Please design the outermost fore-and-aft stiffener for the bottom of a 24 ft planing workboat. We need 24 a year, for both sides.

Datum: x aft from the bow, y outboard from the centreline, z up from the keel. The stiffener's inboard face lies at y 790. It runs from a bulkhead at x 1,714 to the transom's inside at x 6,144.

The bottom plate is 6 mm thick and rises outboard at 22°. Its inside lies at z 337 under the stiffener aft of about x 3,100, and climbs to about z 403 at the forward end. Frames and bulkheads cross at x 2,200, 2,690, 3,175, 3,690, 4,280, 4,786, 5,336 and 5,750, and will be slotted to suit.

A slam bends it with 500 N m between frames. Bilge water running aft must get past it to the keel. Hull and frames are aluminium, and it sits in salt water.

The bending moment sets the depth. An upright bar 80 high and 6 thick, working with about 250 of the bottom plate, has a section modulus of 12.9 cm³. The slam then gives 500 / 12.9 = 39 MPa. I allow 45 in welded 5052, so this is enough without a flange, which would also trap water.

The bar is laser-cut from 5052-H32 plate. Its lower edge follows the bottom's curve directly, so nothing has to be bent to fit.

At the transom the bar grows into a knee, about 230 long and 115 above the top edge. It spreads the end moment over more of the transom and avoids a hard corner.

Nine half-round limbers, 15 high, are cut in the lower edge. Each lies 120 ahead of a frame, a bulkhead or the transom, because water running aft collects there.

The model, in build123d:

```python
"""Outer stringer."""

import math
from functools import cache
from build123d import *

TRANSOM_X = 6150
NOTCH_X = 495
KEEL_Z = 15
DEADRISE = 22
KEEL_LINE = [(-300, 930), (600, 280, 1800), (1500, 70, 3000), (2600, KEEL_Z, 12000), (6600, KEEL_Z)]
RISE = math.tan(math.radians(DEADRISE))
BOTTOM_RULE = Vector(0.25, 1, RISE)
PLATE = 4
KEEL_T = 10
TRANSOM_T = 6
INSIDE_TRANSOM = TRANSOM_X - TRANSOM_T
BULKHEADS = (NOTCH_X, 1710, 3175, 4280)
FRAMES, HALF_FRAMES = (1100, 2200, 2690, 3690), (4786, 5336, 5750)
MOUSE_HOLE_D = 30
MOUSE_HOLE_LEAD = 120
BOW_BULKHEAD_T = 8
BOW_BAY_X = NOTCH_X + BOW_BULKHEAD_T
STRINGER_H = 80
STRINGER_T = 6
KNEE_H = 120
STRINGERS = {290: (BOW_BAY_X, BULKHEADS[3]), 540: (FRAMES[0] + PLATE, INSIDE_TRANSOM), 790: (BULKHEADS[1] + PLATE, INSIDE_TRANSOM)}
SUB = Mode.SUBTRACT


def legs(corners):
    """Each inner corner (x, y, radius) of a line, with its two unit legs and the length that its rounding takes from them."""
    points = [Vector(*c[:2]) for c in corners]
    for before, at, after, corner in zip(points, points[1:], points[2:], corners[1:]):
        a, b = (at - before).normalized(), (after - at).normalized()
        yield at, a, b, (corner[2] if len(corner) > 2 else 0) * math.tan(math.radians(a.get_angle(b)) / 2)


def rounded_line(corners, closed=False):
    """Straights and tangent arcs through corners."""
    turns = list(legs([corners[-1], *corners, corners[0]] if closed else corners))
    edges, last = [], turns[-1][0] + turns[-1][2] * turns[-1][3] if closed else Vector(*corners[0][:2])
    for at, a, b, reach in turns:
        edges.append(Edge.make_line(last, at - a * reach))
        last = at + b * reach
        if reach:
            edges.append(Edge.make_tangent_arc(at - a * reach, a, last))
    return Wire(edges if closed else [*edges, Edge.make_line(last, Vector(*corners[-1][:2]))])


def outline(corners):
    return Face(rounded_line(corners, closed=True))


def prism(plane, corners, start, end):
    return Solid.extrude(plane.offset(start) * outline(corners), plane.z_dir * (end - start))


def block(x0, x1, y0, y1, z0, z1, r=0):
    return prism(Plane.XY, [(x0, y0, r), (x1, y0, r), (x1, y1, r), (x0, y1, r)], z0, z1)


def drill(places, d, depth):
    """Holes in the part that is being built, down the Z axis of each place."""
    with Locations(*places):
        Hole(d / 2, depth)


def facing(at, normal, along=(1, 0, 0)):
    normal = Vector(normal).normalized()
    return Plane(at, x_dir=Vector(along) - normal * normal.dot(Vector(along)), z_dir=normal).location


def ruled(plane, corners, closing, rule):
    """The body behind a plate that can be rolled: it follows a line in the plane, and is straight along the rule."""
    across = Plane(plane.origin, z_dir=rule)
    seen = lambda p: Vector(*tuple(across.to_local_coords(plane.from_local_coords(tuple(p)[:2])))[:2])
    line = [tuple(seen(corners[0]))[:2]]
    for at, a, b, reach in legs(corners):
        u, v = seen(at) - seen(at - a * reach), seen(at + b * reach) - seen(at)
        line.append((seen(at).X, seen(at).Y, round(min(u.length, v.length) / math.tan(math.radians(u.get_angle(v)) / 2), -1)))
    return prism(across, line + [tuple(seen(p))[:2] for p in (corners[-1], *closing)], -7000, 7000)


@cache
def bottom_body():
    return ruled(Plane.XZ, KEEL_LINE, [(KEEL_LINE[-1][0], 2000), (KEEL_LINE[0][0], 2000)], BOTTOM_RULE)


def cut_by(body, plane):
    """The faces in which a plane cuts a body, for a sketch on that plane."""
    return [plane.to_local_coords(f) for f in body.intersect(Face.make_rect(20000, 20000, plane)).faces()]


def height(body, x, y):
    return min(point.Z for point, _ in body.find_intersection_points(Axis((x, y, 0), (0, 0, 1))))


def longitudinal(y, thickness, x0, x1, depth, drop=0):
    """An upright bar that follows the bottom at y and stands inboard of it."""
    plane = Plane.XZ.offset(-y)
    bottom = cut_by(bottom_body() & block(x0, x1, -10, 1500, 0, 900), plane)
    with BuildPart() as bar:
        with BuildSketch(plane if y else plane.offset(-thickness / 2)):
            with Locations((0, -drop)):
                add(bottom)
            with Locations((0, depth - drop)):
                add(bottom, mode=SUB)
        extrude(amount=thickness)
    return bar.part


def mouse_holes(y, x0, x1, rise=0):
    """Cuts a limber ahead of each frame in the fore-and-aft bar that is being built, whose outer face lies at y."""
    xs = [x - MOUSE_HOLE_LEAD for x in (*BULKHEADS, *FRAMES, *HALF_FRAMES, INSIDE_TRANSOM) if x0 < x <= x1]
    drill([facing((x, y, height(bottom_body(), x, y) + rise), (0, 1, 0)) for x in xs], MOUSE_HOLE_D, KEEL_T)


k = 2

y, (x0, x1) = list(STRINGERS.items())[k]
top = KEEL_Z + (y + STRINGER_T) * RISE + STRINGER_H - 5
with BuildPart() as bar:
    add(longitudinal(y + STRINGER_T, STRINGER_T, x0, x1, STRINGER_H))
    if x1 == INSIDE_TRANSOM:
        add(prism(Plane.XZ, [(x1 - 2 * KNEE_H, top), (x1, top), (x1, top + KNEE_H), (x1 - 15, top + KNEE_H)], -y - STRINGER_T, -y))
    mouse_holes(y + STRINGER_T, x0, x1)

result = bar.part
```
